Two terminals end side by side in a recess under a blotter's base, 35 mm apart, and need joining electrically. One is titanium, the other nickel-plated brass. Each has an M3 thread, and a screw with a 7 mm wave washer will clamp your part to its end face.

The end faces are nominally level but can differ by a few tenths of a millimetre, and neither terminal may be pulled sideways or tilted. The recess is 8.4 mm wide and 44.6 mm long, centred on the pair, with 2.5 mm corner radii. The current is 1 A. The recess is sealed, but assume that salty buffer gets in one day. 300 needed per year.

The link is a flat strip of titanium grade 2, laser cut and tumbled. Copper would conduct better, but on the positive side it would dissolve if buffer got in.

At 0.5 mm thick it bends to the heights of the two end faces and does not lever on the terminals. It is 7 mm wide, as wide as the washers. Resistance is 0.56 µΩm x 0.035 m / 3.5 mm² = 5.6 mΩ, so 1 A drops only 6 mV.

The holes are 3.6 mm, which gives each M3 screw 0.3 mm of play all round for errors in spacing. The ends are full rounds. The overall length is 42 mm, leaving 1.3 mm at each end of the recess and 0.7 mm along each side.

The part in FreeCAD (millimetres):

```python
"""Anode link."""

import FreeCAD as App
import Part
from FreeCAD import Vector

LINK_L, LINK_W, LINK_T, LINK_HOLE = 35, 7, 0.5, 3.6  # thin, so that it bends to the heights of the two terminals

r = LINK_W / 2
y = LINK_L / 2

outline = Part.Wire([
    Part.LineSegment(Vector(r, -y, 0), Vector(r, y, 0)).toShape(),
    Part.Arc(Vector(r, y, 0), Vector(0, y + r, 0), Vector(-r, y, 0)).toShape(),
    Part.LineSegment(Vector(-r, y, 0), Vector(-r, -y, 0)).toShape(),
    Part.Arc(Vector(-r, -y, 0), Vector(0, -y - r, 0), Vector(r, -y, 0)).toShape(),
])
link = Part.Face(outline).extrude(Vector(0, 0, LINK_T))

holes = [Part.makeCylinder(LINK_HOLE / 2, LINK_T + 2, Vector(0, hole_y, -1)) for hole_y in (-y, y)]
link = link.cut(holes)

result = link
Part.show(result)
```
